An operator reads a valve's opening from a scale beside the stem. We need the pointer, 2,000 a year.

Origin: the stem axis, at the height of two M5 tapped holes in the rear face of the moving coupling. The holes are 11.5 mm left and right, and the face is 16 mm behind the axis. Seen from the front, the scale is on the left; people read it from behind.

The scale is 2 mm sheet, fixed to the frame, and fills the space from 16 to 18 mm behind the axis. Its edge is 48.5 mm from the axis, and its lowest mark is 21 mm above the holes with the valve shut. The marks are 2.5 mm apart, and the pointer rises 25 mm along them. It must not rub.

A washer on the stem reaches 15 mm behind the axis, from 14 mm up. The only load is handling; the site is wet.

With the scale lying in the same plane as the coupling's rear face, a flat pointer of the same 2 mm sheet ends up level with it, and the reading does not shift with the viewer's angle. So it needs no bends: I laser cut it from 304, which needs no paint in the wet, and tumble it.

Two 5.5 mm holes fix it to the coupling. The plate goes straight up past the washer, 1 mm behind it, and a needle runs out to the left. The needle's upper edge is straight and lies 21 mm above the holes, on the lowest mark when shut.

It tapers from 2.5 mm to 1 mm at the tip, fine against marks 2.5 mm apart. The tip ends 47.7 mm from the axis, 0.8 mm short of the scale. That is close enough to read, but a careless knock can bend the needle into the scale.

The model, in CadQuery:

```python
"""Pointer, drawn flat as seen from the front: X to the right, Y up, Z toward the front.

X = 0 is the stem axis and Y = 0 the height of the holes; Z = 0 is the pointer's rear face, 18 mm behind the axis.
"""

import cadquery as cq

CLEAR = {5: 5.5, 6: 6.6, 8: 9, 10: 11, 12: 13.5}
LEG_X = 66.5
SCREW_X = 11.5
SHEET_T = 2
POINTER_TOP = 21
SCALE_EDGE = 18
POINTER_TIP = SCALE_EDGE - LEG_X + 0.8  # a needle that runs along the scale's edge

needle = [(POINTER_TIP, POINTER_TOP), (POINTER_TIP, POINTER_TOP - 1), (-29.5, POINTER_TOP - 2.5)]

result = (
    cq.Workplane("XY")
    .polyline([(-19, -9), (26, -9), (26, POINTER_TOP), *needle, (-19, 8)])
    .close()
    .extrude(SHEET_T)
    # every corner but the needle's sharp tip
    .edges("|Z and (not <X)")
    .fillet(1)
    .faces(">Z")
    .workplane(origin=(0, 0, 0))
    .pushPoints([(x, 0) for x in (-SCREW_X, SCREW_X)])
    .hole(CLEAR[5])
)
```
